Please design a spacer that does two jobs in a robot car: it holds two 1.5 mm plates 24 mm apart, and it holds a 1.6 mm circuit board 24 mm above the upper plate. Five go into each car, 50,000 a year.

At both ends an M3 × 6 screw comes through the plate or board, on the spacer's axis. Pupils tighten these by hand, up to about 0.5 N m, and need to stop the spacer from turning. Under the board, the nearest soldered pin is 3.56 mm from the screw's axis. It is about 1 mm thick and reaches 1.4 mm below the board. On the upper plate, a breadboard 9 mm high is stuck down beside one of the spacers, its nearest edge 2.65 mm from that spacer's axis. The spacer may end up at any angle, and must touch neither the pin nor the breadboard.

Free-cutting brass C360 hexagon bar needs no work on its sides: it is sawn, then faced, chamfered, drilled and tapped at each end. The flats give a spanner its hold.

The pin sets the size. A 5 mm hexagon reaches 2.89 mm at its corners, and the pin's near side is at about 3.06 mm, so it clears at any angle. A 5.5 mm hexagon reaches 3.18 mm and could touch.

The breadboard is nearer than the pin: at 2.65 mm, a corner turned toward it would run 0.24 mm into it. Its place must move 0.5 mm away from that spacer, square to its near edge, before cars are built. It is then 3.14 mm from the axis, and the spacer clears it at any angle.

The screws enter 4.5 mm through a plate and 4.4 mm through the board. The thread is 7 mm deep and the drilled hole 9 mm, so a screw never bottoms, and solid brass remains in the middle.

At 0.5 N m a screw pulls about 0.5/(0.2 × 0.003) = 830 N. The end face, with its corners turned off, is 10.9 mm², so the brass sees 76 MPa, which it carries easily.

CAD program (CadQuery, mm):

```python
"""Standoff."""

from math import cos, pi, radians, tan
import cadquery as cq

M3 = 3
M3_CORE = 2.5
THREAD_LEAD_IN = 0.15
DRILL_POINT = 118
PLATE_GAP = 24
HEX_AF, HEX_CHAMFER, THREAD_DEPTH, CORE_DEPTH = 5, 0.4, 7, 9  # thread and drill depths


def hex_bar(z0, z1):
    """A length of hexagon bar with its corners turned off at both ends."""
    across = HEX_AF / 2 / cos(pi / 6)
    end, side = across - HEX_CHAMFER, across + HEX_CHAMFER
    turned = (
        cq.Workplane("XZ")
        .polyline([(0, z0), (end, z0), (side, z0 + 2 * HEX_CHAMFER), (side, z1 - 2 * HEX_CHAMFER), (end, z1), (0, z1)])
        .close()
        .revolve(360, (0, 0), (0, 1))
    )
    return cq.Workplane("XY").workplane(offset=z0).polygon(6, 2 * across).extrude(z1 - z0).intersect(turned)


point = M3_CORE / 2 / tan(radians(DRILL_POINT / 2))
hole = (
    cq.Workplane("XZ")
    .polyline([(0, 0), (M3 / 2 + THREAD_LEAD_IN, 0), (M3 / 2, THREAD_LEAD_IN), (M3 / 2, THREAD_DEPTH), (M3_CORE / 2, THREAD_DEPTH), (M3_CORE / 2, CORE_DEPTH), (0, CORE_DEPTH + point)])
    .close()
    .revolve(360, (0, 0), (0, 1))
)
standoff = hex_bar(0, PLATE_GAP).cut(hole).cut(hole.mirror("XY", (0, 0, PLATE_GAP / 2)))

result = standoff
```
